This part closes the rod end of a prosthetic knee's oil damper, guides the rod and keeps the oil in. Depths are from the cylinder's top face.

- Cylinder: M28 × 1 thread to 4.5 mm; a cone of 30° a side that narrows to a 26 mm bore at 7 mm; that bore goes on to 16 mm.
- An oil port, 3.3 mm across, opens into the 26 mm bore at 13.5 mm and must stay free.
- The piston comes up to 15 mm.
- Rod: 8 mm, sliding 28 mm.
- Bought parts to house: guide bush 8 × 10 × 6, rod wiper 8 × 12 × 2.5, O-rings 8 × 1.5 and 23.5 × 1.5.
- Up to 130 bar from below.
- Flush with the top face, and removable for new seals.
- 400 a year.

130 bar on the ring between bore and rod is 6.2 kN. The 3.5 mm of full M28 thread carries it at about 30 MPa of shear, as only 0.7 of that length is metal at the 27 mm core, so 7075 is ample and matches the cylinder. Everything is turned about one axis, which keeps guide and seals true to the rod.

It screws down until its cone meets the cylinder's, which fixes its depth and centres it. From the oil upward come the guide bush, the rod's O-ring in a groove 10.4 mm across, and the wiper at the top. Between them the bore is 8.2 mm, so the rod touches only bush and seals. That bore leaves a gap of 0.1 mm a side above the rod's O-ring. At 130 bar a ring of 70 Shore NBR bears only a few hundredths, so alone it would be pressed into the gap, fray and leak. The groove is therefore 3.1 mm wide, where the O-ring by itself needs 2.1 mm, and takes a cut PTFE back-up ring 1 mm thick above the O-ring. That is one bought part more than the brief lists. The groove leaves 0.5 mm of metal above the bush and 0.9 mm under the wiper, where the seal's push of 0.45 kN makes about 15 MPa of shear. The outer O-ring sits in a groove 23.6 mm across, squeezed by 0.3 mm.

Below 11.2 mm the body narrows to 21 mm. That leaves a ring of space in front of the port, while the bush still gets its full 6 mm. The end stops at 13 mm, 2 mm short of the piston. Two 3 mm holes in the top take a pin spanner, since nothing may stand up.

CAD program (build123d, mm):

```python
"""Gland. z runs up along the rod; the cylinder's top face is at z = 88."""

import math
from build123d import *

EDGE = 0.4  # usual lead-in and edge break
LEAD_IN = 30  # degrees a side, where a seal enters its bore
LOW = (Align.CENTER, Align.CENTER, Align.MIN)


def tan(angle):
    return math.tan(math.radians(angle))


TUBE_PLAY = 0.05  # of the gland in the cylinder's 26 mm bore, on diameter
BUSH_D = 10
CYL_TOP = 88
GLAND_D = 28
GLAND_THREAD = 83.5
GLAND_SEAT = 81
GLAND_NOSE = 76.8
GLAND_END = 75
REGISTER_D = 26
GLAND_HOLE_X, GLAND_HOLE_D, GLAND_HOLE_H = 9.5, 3, 3  # for a pin spanner
GLAND_BORE, WIPER_D, WIPER_H, GUIDE_L = 8.2, 12, 2.5, 6
ROD_D = 8
GLAND_GROOVE = (77.8, 2.1, 23.6)
ROD_GROOVE = (81.5, 3.1, 10.4)  # for the O-ring and, above it, a 1 mm back-up ring
GLAND_R, GLAND_ROOT = (REGISTER_D - TUBE_PLAY) / 2, GLAND_D / 2 - 0.65
GLAND = [(10.2, GLAND_END), (10.5, GLAND_END + 0.3), (10.5, GLAND_NOSE), (GLAND_R - 0.2, GLAND_NOSE), (GLAND_R, GLAND_NOSE + EDGE),
         *((r, GLAND_SEAT + (r - REGISTER_D / 2) / tan(LEAD_IN)) for r in (GLAND_R, GLAND_ROOT)), (GLAND_ROOT, GLAND_THREAD + 0.3), (GLAND_D / 2, GLAND_THREAD + 1), (GLAND_D / 2, CYL_TOP)]


def outline(points, plane=Plane.XZ):
    with BuildSketch(plane) as sketch:
        with BuildLine():
            for a, b in zip(points, points[1:] + points[:1]):
                RadiusArc(a[:2], b[:2], b[2]) if len(b) > 2 else Line(a[:2], b[:2])
        make_face()
    return sketch.sketch


def to_axis(points):
    """The half section of a solid round piece with that outside."""
    return outline([(0, points[0][1])] * (points[0][0] > 0) + list(points) + [(0, points[-1][1])] * (points[-1][0] > 0))


def groove(z, width, bottom, mouth):
    return outline([(bottom / 2, z), (mouth / 2, z), (mouth / 2, z + width), (bottom / 2, z + width)])


with BuildPart() as gland:
    revolve(to_axis(GLAND))
    revolve(groove(*GLAND_GROOVE, GLAND_D), mode=Mode.SUBTRACT)
    revolve(groove(*ROD_GROOVE, ROD_D), mode=Mode.SUBTRACT)
    with Locations((0, 0, GLAND_END)):
        Cylinder(BUSH_D / 2, GUIDE_L, align=LOW, mode=Mode.SUBTRACT)
    with Locations((0, 0, CYL_TOP)):
        Hole(GLAND_BORE / 2)
        Hole(WIPER_D / 2, WIPER_H)
        with Locations((GLAND_HOLE_X, 0), (-GLAND_HOLE_X, 0)):
            Hole(GLAND_HOLE_D / 2, GLAND_HOLE_H)

result = gland.part
```
